- Carries one rear wheel of a flying trike, outside the end of its axle tube.
- Datum: the tube's end. The tube is 7075 aluminium, 8 mm outside, and can be reamed to 6.1 mm as deep as needed. It yields at about 500 MPa.
- The frame holds the tube firmly 73 mm inside that end.
- The wheel has a 6 mm plain bush and takes 40 mm of axle with its washers; its middle is 22 mm outside the tube's end.
- Beyond the wheel sits a 6 mm wide retaining collar with an M3 set screw.
- Landing puts 200 N upward on the wheel.
- Wet grass. 24 a year.

The moment is worst where the frame grips the tube: 200 N × 95 mm = 19 N m. The reamed tube alone would see 570 MPa and yield. So the stub doubles as a core and runs 79 mm in, 6 mm past that grip. Steel and aluminium then share the moment by stiffness: about 530 MPa in the stub and 245 in the tube. That calls for heat-treated 42CrMo4, good for about 900 MPa.

It is turned from 8 mm bar, 128 mm long, down to 5.94 mm on both sides of a 2 mm collar. The collar seats on the tube's end, so the wheel's position doesn't depend on the glue. Outside it, 47 mm of shaft takes the wheel, the retaining collar and 1 mm to spare.

Grinding gives the bush its running surface, and zinc plating keeps off rust. A flat 0.5 mm deep and 5 mm long, near the outer end, takes the set screw.

The model, in CadQuery:

```python
"""Stub axle. Its collar stops on the end of the rear axle.

x = 0 is the stub's outer end and +x runs inward, so the tube's end is at x = 49. The flat is on top.
"""

import cadquery as cq

TRACK = 600
HUB_W = 20
AXLE_D, AXLE_PLAY, AXLE_CHAMFER, AXLE_FLAT, AXLE_FLAT_L = 6, 0.06, 0.4, 0.5, 5
STUB_L, STUB_COLLAR = 128, 2
COLLAR_L = 6
TUBE_D = 8

WHEEL_STOP = HUB_W  # from the wheel's middle to the stub's own collar on one side and the retaining collar on the other
STUB_END = TRACK / 2 + WHEEL_STOP + COLLAR_L + 1
FLAT_AT = COLLAR_L / 2 + 1
STUB_OUT = STUB_END - TRACK / 2 + WHEEL_STOP

length = STUB_L
flats = [FLAT_AT]
collar_at = STUB_OUT

r = (AXLE_D - AXLE_PLAY) / 2
part = cq.Workplane("YZ").circle(r).extrude(length).edges("%CIRCLE").chamfer(AXLE_CHAMFER)

collar = cq.Workplane("YZ", origin=(collar_at, 0, 0)).circle(TUBE_D / 2).extrude(STUB_COLLAR)
part = part.union(collar)

flat_cuts = (
    cq.Workplane("XY", origin=(0, 0, r - AXLE_FLAT))
    .pushPoints([(x, 0) for x in flats])
    .box(AXLE_FLAT_L, AXLE_D, AXLE_D, centered=(True, True, False))
)
part = part.cut(flat_cuts)

result = part
```
